Each of the two lid hinges of a centrifuge sits on a thin sheet deck that can't bear its load. This part leads the load down to a steel plate. Zero is the plate's top (z), the hinge pin's axis (y, to the rear) and the hinge's middle (x).

- Plate: 6.35 mm thick, with a slot 35.25 x 5 mm centred at y 2.4.
- Deck: 1.52 mm thick, underside at z 178.8, with 7 mm holes that don't place the hinge.
- Hinge: 65 mm wide, pin at z 185.3, with 4.5 mm holes at x ±22, y −11. Both hinges must end up on one axis.
- Load at the pin: 400 N down and 90 N forward, when a hand pushes the lid against its open stop.
- An M8 screw in the plate, at x 28.5 or −28.5 and y −37, is driven from above.
- Humid air. 1,200 a year, two per machine.

The load has to get from a level leaf down to a plate 179 mm below, so the part is an L, laser-cut from 4.76 mm S235, bent once and powder-coated.

The upright stands just behind the hinge pin. The 400 N runs down it only 2.4 mm off its middle, and the forward push decides: 90 x 185 / 245 = 68 MPa at the foot, over the full 65 mm width.

A 35 mm tab drops into the plate's slot and places the part for welding. Welding still pulls it a little, so the two M4 holes are left out of the laser cut, and are drilled 3.3 mm and tapped afterwards, for both hinges in one set-up; they alone then set the hinge's axis. At 4.76 mm the sheet gives M4 more than one diameter of thread.

The upper leg reaches forward to y −23. That covers the hinge's screws and stops 14 mm short of the M8 screw's axis, so a key can pass. The part is symmetrical and serves both sides.

CAD program (CadQuery, mm):

```python
"""Hinge stay. Leads a hinge's load past the thin deck into the main plate. A tab places it, and it is drilled and tapped after welding.

Drawn at its height and depth in the machine: z starts at the bench and y at the rotor's axis, so the brief's zero is at y 209, z 124.7. x is the brief's.
"""

import cadquery as cq

SHEET = 1.52
PLATE = 4.76
HEAVY = 6.35
DECK = 305
FOOT_H = 25
FLOOR = FOOT_H + HEAVY
POST_L = 87
MAIN_TOP = FLOOR + POST_L + HEAVY
HINGE_Y = 209
HINGE_X = 113.5
HINGE_L = 65
HINGE_SCREWS = [s * HINGE_X + d for s in (-1, 1) for d in (-22, 22)]
LEAF_Y = 198
STAY_REAR = HINGE_Y + PLATE
STAY_TAB = 35
MAIN_UNDER = MAIN_TOP - HEAVY

top = DECK - SHEET
stay = (
    cq.Workplane("YZ")
    .moveTo(STAY_REAR, MAIN_TOP)
    .lineTo(STAY_REAR, top)
    .lineTo(LEAF_Y - 12, top)
    .lineTo(LEAF_Y - 12, top - PLATE)
    .lineTo(STAY_REAR - PLATE, top - PLATE)
    .lineTo(STAY_REAR - PLATE, MAIN_TOP)
    .close()
    .extrude(HINGE_L / 2, both=True)
)
stay = stay.edges("|X and >Y and >Z").fillet(2 * PLATE)
stay = stay.edges(cq.selectors.NearestToPointSelector((0, STAY_REAR - PLATE, top - PLATE))).fillet(PLATE)

tab = (
    cq.Workplane("XY", origin=(0, STAY_REAR - PLATE / 2, MAIN_UNDER + 1))
    .rect(STAY_TAB, PLATE)
    .extrude(MAIN_TOP - MAIN_UNDER - 1)
)
stay = stay.union(tab)

stay = (
    stay.faces(">Z")
    .workplane(origin=(0, LEAF_Y, top))
    .pushPoints([(x - HINGE_X, 0) for x in HINGE_SCREWS[2:]])
    .hole(4, PLATE)
)

result = stay
```
